- Core of a direct-drive propeller motor: it holds the stator still and the shaft's bearings in line.
- Datum: the mounting face, z up.
- Mount below: a 4.5 mm plate with a 20 mm pilot hole and four M4 clearance holes on a 35 mm circle. M4 × 10 screws come from underneath.
- Stator: 22 mm bore, 12 mm high, its lower face at z = 11.
- Two sealed bearings, 8 × 16 × 5 mm. The rotor's underside comes down to z = 26. A clip on the shaft pulls up on the lower bearing.
- Load: up to 70 N of thrust upward, 2.1 N m of torque, 3,800 rpm. The stator warms the piece.
- Wanted each year: 600.

Both bearings must share one axis with the stator, so the hub is turned, in two chuckings with the second in a collet. 6061-T6 also leads the stator's heat down into the mount.

I set the bearings as far apart as the height allows: one in the pilot's end, from z = -2 to 3, the other at the top, from 20.5 to 25.5. Their middles are 22.5 mm apart. Between them the bore narrows to 14 mm, so each outer ring has a shoulder. The lower one takes the thrust: 70 N on 47 mm² is 1.5 MPa. The seats are 15.992 mm, a press fit, with retaining compound because aluminium grows more than steel when warm.

The stator is bonded on a 21.95 mm diameter and stands on a 25 mm step at z = 11. Peak torque shears that bond by only 0.23 MPa. The flange is 44 mm across and 6 mm thick, which takes the 5.5 mm of screw that comes through the mount.

CAD program (CadQuery, mm):

```python
"""Stator hub."""

import cadquery as cq

MOUNT_W = 44
BEARING_D = 16
BEARING_W = 5
BEARING_SEAT = BEARING_D - 0.008  # N7, with retaining compound, as the hub runs warm
MOTOR_PCD = 35
PILOT_D, PILOT_L, FLANGE_T, STATOR_Z, HUB_H, HUB_BORE = 20, 2, 6, 11, 25.5, 14
STATOR_BORE = 22
HUB_OUTSIDE = [(PILOT_D - 0.05, -PILOT_L, 0.4), (PILOT_D - 0.05, 0), (MOUNT_W, 0, 0.4), (MOUNT_W, FLANGE_T, 0.4), (STATOR_BORE + 3, FLANGE_T),
               (STATOR_BORE + 3, STATOR_Z, 0.3), (STATOR_BORE - 0.05, STATOR_Z), (STATOR_BORE - 0.05, HUB_H, 0.5)]
HUB_INSIDE = [(BEARING_SEAT, -PILOT_L, 0.3), (BEARING_SEAT, BEARING_W - PILOT_L), (HUB_BORE, BEARING_W - PILOT_L), (HUB_BORE, HUB_H - BEARING_W),
              (BEARING_SEAT, HUB_H - BEARING_W), (BEARING_SEAT, HUB_H, 0.3)]


def chamfered(outline):
    """A closed outline of (diameter, z, chamfer) corners as (radius, z) points."""
    points, out = [cq.Vector(c[0] / 2, c[1]) for c in outline], []
    for k, (corner, p) in enumerate(zip(outline, points)):
        neighbours = (points[k - 1], points[(k + 1) % len(points)])
        out += [p + (n - p).normalized() * corner[2] for n in neighbours] if len(corner) > 2 else [p]
    return [(p.x, p.y) for p in out]


def make_stator_hub():
    hub = (
        cq.Workplane("XZ")
        .polyline(chamfered(HUB_OUTSIDE + HUB_INSIDE[::-1]))
        .close()
        .revolve(360, (0, 0, 0), (0, 1, 0))
    )
    motor_holes = (
        cq.Workplane("XY")
        .polarArray(MOTOR_PCD / 2, 45, 360, 4)
        .circle(4 / 2)
        .extrude(FLANGE_T)
    )
    return hub.cut(motor_holes)


result = make_stator_hub()
```
